This is the removable roof over an unmanned aircraft's fuel cell and wing joint, parked outdoors in rain and snow and pulled upward by about 1.2 kPa at 45 m/s. With x from the centreline, y aft from the nose and z up, it stands on side walls whose outsides are at x ±230 and tops at z 812, and is screwed to M4 threads in faces at x ±228, z 821, every 165 mm from y 1,540 to 2,200; leads below reach z 840. The nose cover ends in a plane leaning 8.5 degrees forward, at y 1,479 where z is 860, the engine cover starts at y 2,240.5, two aerials with M12 studs stand on the centreline at y 1,660 and 1,790, and a fuel neck in a 62 mm rubber bush comes up at x -140, y 2,036. We build 12 a year.

Water must run off, and the whole roof must lift away for service. I make it from one 2 mm sheet of 5052-H32, laser-cut flat and then rolled, with no seam to leak.

Each half falls 2 degrees from the middle, and a 500 mm radius joins the halves in place of a ridge. The corners have an outside radius of 24 mm, twelve times the thickness, and run down into straight 17 mm skirts. The screws pass through these skirts from the side, so no screw hole faces the rain. Suction totals 1.2 kPa x 0.35 m² = 420 N, or 42 N on each of ten M4 screws.

The front edge is cut to the nose cover's lean and stops 1.4 mm short of it, which leaves a slot for a foam strip. The roof has three openings: two of 12.5 mm for the aerials' studs and one of 62 mm for the filler's bush.

The part in CadQuery (millimetres):

```python
"""Deck."""

import math
import cadquery as cq


def sin(degrees):
    return math.sin(math.radians(degrees))


def cos(degrees):
    return math.cos(math.radians(degrees))


CLEAR = {3: 3.4, 4: 4.5, 5: 5.5, 6: 6.6, 8: 9, 10: 11}
FILLER_BUSH = (56, 62, 6)
NOSE_Z, SEAM_RISE, NOSE_LENGTH = 607, 8.5, 1500
GASKET = 1.4
SIDE_X = 230
SKIN = 2
SIDE_TOP = 812
COVER_Y = 2240
DECK_SKIRT, DECK_R, DECK_SLOPE, DECK_CROWN = 17, 24, 2, 500
DECK_SCREWS, DECK_SCREW_Z = [1540 + 165 * k for k in range(5)], 821
GPS_Y, WHIP_Y = 1660, 1790
BAY_FRAME_Y = 1499
FILLER_AT = (-140, 2036)
STUD_HOLE = 12.5

DECK_HALF = (SIDE_X - DECK_R + (DECK_R - DECK_CROWN) * sin(DECK_SLOPE)) / cos(DECK_SLOPE)
BEND_X, BEND_Z = SIDE_X - DECK_R, SIDE_TOP + DECK_SKIRT
CROWN_Z = BEND_Z + (DECK_R - DECK_CROWN) * cos(DECK_SLOPE) + DECK_HALF * sin(DECK_SLOPE)
DECK_TOP = CROWN_Z + DECK_CROWN


def deck_body(inset=0):
    """The solid under the deck's outside, moved inward by inset."""
    side, r, crown = SIDE_X - inset, DECK_R - inset, DECK_CROWN - inset
    middle = (90 + DECK_SLOPE) / 2
    bend_x, bend_z = BEND_X + r * sin(middle), BEND_Z + r * cos(middle)
    flat_x, flat_z = BEND_X + r * sin(DECK_SLOPE), BEND_Z + r * cos(DECK_SLOPE)
    crown_x, crown_z = crown * sin(DECK_SLOPE), CROWN_Z + crown * cos(DECK_SLOPE)
    return (
        cq.Workplane("XZ", origin=(0, COVER_Y, 0))
        .moveTo(-side, SIDE_TOP)
        .lineTo(-side, BEND_Z)
        .threePointArc((-bend_x, bend_z), (-flat_x, flat_z))
        .lineTo(-crown_x, crown_z)
        .threePointArc((0, CROWN_Z + crown), (crown_x, crown_z))
        .lineTo(flat_x, flat_z)
        .threePointArc((bend_x, bend_z), (side, BEND_Z))
        .lineTo(side, SIDE_TOP)
        .close()
        .extrude(COVER_Y - BAY_FRAME_Y + 50)
    )


behind_seam = (
    cq.Workplane("XY")
    .box(800, NOSE_LENGTH - GASKET, 800, centered=(True, False, True))
    .translate((0, NOSE_LENGTH + GASKET, 0))
    .rotate((0, 0, 0), (1, 0, 0), SEAM_RISE)
    .translate((0, 0, NOSE_Z))
)

deck = deck_body().cut(deck_body(SKIN)).intersect(behind_seam)
deck = (
    deck.copyWorkplane(cq.Workplane("YZ", origin=(SIDE_X, 0, 0)))
    .pushPoints([(y, DECK_SCREW_Z) for y in DECK_SCREWS])
    .hole(CLEAR[4], 2 * SIDE_X)
)
deck = (
    deck.copyWorkplane(cq.Workplane("XY", origin=(0, 0, DECK_TOP)))
    .pushPoints([(0, GPS_Y), (0, WHIP_Y)])
    .hole(STUD_HOLE, 2 * SKIN)
)
deck = (
    deck.copyWorkplane(cq.Workplane("XY", origin=(0, 0, DECK_TOP)))
    .pushPoints([FILLER_AT])
    .hole(FILLER_BUSH[1], DECK_R)
)

result = deck
```
